In a servo's gear train this compound gear takes the first reduction and drives the second. It spins greased on a fixed 1 mm hardened post, at up to 9,300 rpm, and carries 5.9 mN m at stall. Heights count from the aluminium face that it runs on.

On one side, 4.07 mm away, stands the motor's 9-tooth pinion, module 0.2, shift +0.25, 25 degrees, which ends at height 0.6; a ceiling over it lies at 0.9. On the same axis as that pinion, a 32-tooth wheel of the same module, shift −0.4, turns between 0.8 and 1.55 and must be driven. Both ratios are 32:9. Another gear runs on the same post and rests on this one at 1.9. The shop hobs from module 0.3 up. Each servo has one, so 10,000 a year.

Two sets of teeth at module 0.2 lie below the shop's finest hob. At 10,000 a year a mould can form them, so wheel and pinion are metal injection moulded as one piece in 16MnCr5. One piece also needs no joint, where the pinion has only 0.2 mm of metal between its roots and the bore.

The wheel has 32 teeth and is 0.45 mm thick. It lies between heights 0.1 and 0.55, under the ceiling and below the next wheel. The 9-tooth pinion rises to 1.9 mm, where the next gear rests on it.

A hub of 3 mm, 0.1 mm high, keeps the wheel's teeth off the face below and takes the rubbing. The bore is reamed to 1.01 mm for a greased fit on the post, and the gear is then case-hardened.

The part in build123d (millimetres):

```python
"""First gear. Wheel and pinion in one piece, on a low thrust hub."""

import math
from collections import namedtuple
from build123d import *

Teeth = namedtuple("Teeth", "module count shift tip thinning")
PRESSURE_ANGLE = 25  # gives the 9-tooth pinions thick roots without undercut
SMALL_PINION = Teeth(0.2, 9, 0.25, 2.28, 0.01)
SMALL_WHEEL = Teeth(0.2, 32, -0.4, 6.64, 0.02)
GEAR_BORE = 1.01  # reamed, and runs greased on its post
END_PLAY = 0.1
FIRST_HUB_D, FIRST_GEAR_L = 3, 1.9
FIRST_WHEEL_T = 0.45
BOTTOM = (Align.CENTER, Align.CENTER, Align.MIN)


def level(z):
    return Plane.XY.offset(z)


def polar(radius, angle):
    return radius * math.cos(angle), radius * math.sin(angle)


def toothed(teeth, tight=0):
    """The outline of involute teeth with round roots, one tooth on +x."""
    pressure, pitch_r, step = math.radians(PRESSURE_ANGLE), teeth.module * teeth.count / 2, 2 * math.pi / teeth.count
    base_r, root_r, tip_r = pitch_r * math.cos(pressure), pitch_r - teeth.module * (1.25 - teeth.shift), teeth.tip / 2
    thickness = teeth.module * (math.pi / 2 + 2 * teeth.shift * math.tan(pressure)) - teeth.thinning - tight

    def half_angle(radius):
        roll = math.acos(min(base_r / radius, 1))
        return thickness / (2 * pitch_r) + math.tan(pressure) - pressure - math.tan(roll) + roll

    round_from = root_r * (1 + step / 2 - half_angle(root_r))
    foot_r = max(base_r, round_from)
    flank = [(r, half_angle(r)) for r in (foot_r, (foot_r + tip_r) / 2, tip_r)]
    foot, land = flank[0][1], flank[2][1]
    edges = []
    for middle in (k * step for k in range(teeth.count)):
        for side in (-1, 1):
            edges.append(Edge.make_three_point_arc(*(polar(r, middle + side * a) for r, a in flank)))
            if round_from < foot_r:
                edges.append(Edge.make_line(polar(round_from, middle + side * foot), polar(foot_r, middle + side * foot)))
        edges.append(Edge.make_three_point_arc(*(polar(tip_r, middle + a) for a in (-land, 0, land))))
        edges.append(Edge.make_three_point_arc(polar(round_from, middle + foot), polar(root_r, middle + step / 2), polar(round_from, middle + step - foot)))
    with BuildSketch() as outline:
        make_face(edges)
    return outline.sketch


with BuildPart() as gear:
    extrude(toothed(SMALL_PINION), amount=FIRST_GEAR_L)
    Cylinder(FIRST_HUB_D / 2, END_PLAY, align=BOTTOM)
    extrude(level(END_PLAY) * toothed(SMALL_WHEEL), amount=FIRST_WHEEL_T)
    Hole(GEAR_BORE / 2)

result = gear.part
```
